- Load-bearing layer of a care bed's seat mattress, for a patient of up to 150 kg. Two equal layers lie one on the other.
- Height for both: 116.5 mm, between a base cloth and a soft 15 mm top sheet.
- Cover: 856 mm across, 630 mm along, corner radius 60 mm. Its border is stitched into upright flutes that dip 3 mm inward.
- Toilet passage: a sliding neck with half-round ends, 110 mm across and 210 mm along, goes straight through. Its centre is 8 mm toward the head from the mattress's middle.
- The cover's lining stands 9 mm outside that neck.
- Fixed parts surround the neck low in the opening. The toilet bowl's hard neck stands 6.7 mm outside it, up to 24 mm above the mattress's underside. On that sits a soft silicone collar, 3.5 mm outside it, up to 64 mm; the collar's flange, 4 mm high at its foot, stands 6.5 mm outside.
- The neck must move freely when the patient's weight squashes the seat.
- 40 layers a year.

Half of 116.5 mm makes each layer 58.25 mm thick. Both are the same piece, cut from solid foam slab on a router, which needs no mould and follows the rounded outline and the opening in one program.

The outline is 846 by 620 mm with 55 mm corners, 5 mm inside the cover all round. The flutes dip 3 mm, so the foam stays clear of their stitching, and the border keeps its shape.

The opening is 138 by 238 mm with half-round ends, set 8 mm toward the head. That is 14 mm clear of the sliding neck on every side: 9 mm to the cover's lining, and 5 mm more for the foam behind it. Low in the opening the fixed parts take some of this: 7.3 mm is left to the bowl's neck, 7.5 mm to the collar's flange and 10.5 mm to the collar above it. Foam bulges sideways under a sitting patient, and this gap is there to take it before it can grip the neck. The bowl's neck is hard and shields the sliding one, but the collar is soft, and the foam pushes the 0.5 mm lining ahead of it. So the foam may bulge by 7 mm at most beside the flange and 10 mm above it, not 14 mm, before it presses the collar onto the neck. How much it bulges at 150 kg has to be tried with the chosen foam.

The part in CadQuery (millimetres):

```python
"""Seat core."""

import cadquery as cq

MAT_W = 856
MAT_T = 133
MAT_R = 60
CLOTH = 0.5
SEAT_MIDDLE, SEAT_LENGTH = 377, 630
TOPPER_T, FOAM_IN = 15, 5  # a soft sheet on two solid layers of foam
BOWL_Y = 385
NECK = (110, 210)

core_t = (MAT_T - 1 - TOPPER_T - CLOTH) / 2
neck_grow = 9 + FOAM_IN

result = (
    cq.Workplane("XY")
    .box(MAT_W - 2 * FOAM_IN, SEAT_LENGTH - 2 * FOAM_IN, core_t, centered=(True, True, False))
    .edges("|Z")
    .fillet(MAT_R - FOAM_IN)
    .faces(">Z")
    .workplane(origin=(0, BOWL_Y - SEAT_MIDDLE, 0))
    .slot2D(NECK[1] + 2 * neck_grow, NECK[0] + 2 * neck_grow, 90)
    .cutThruAll()
)
```
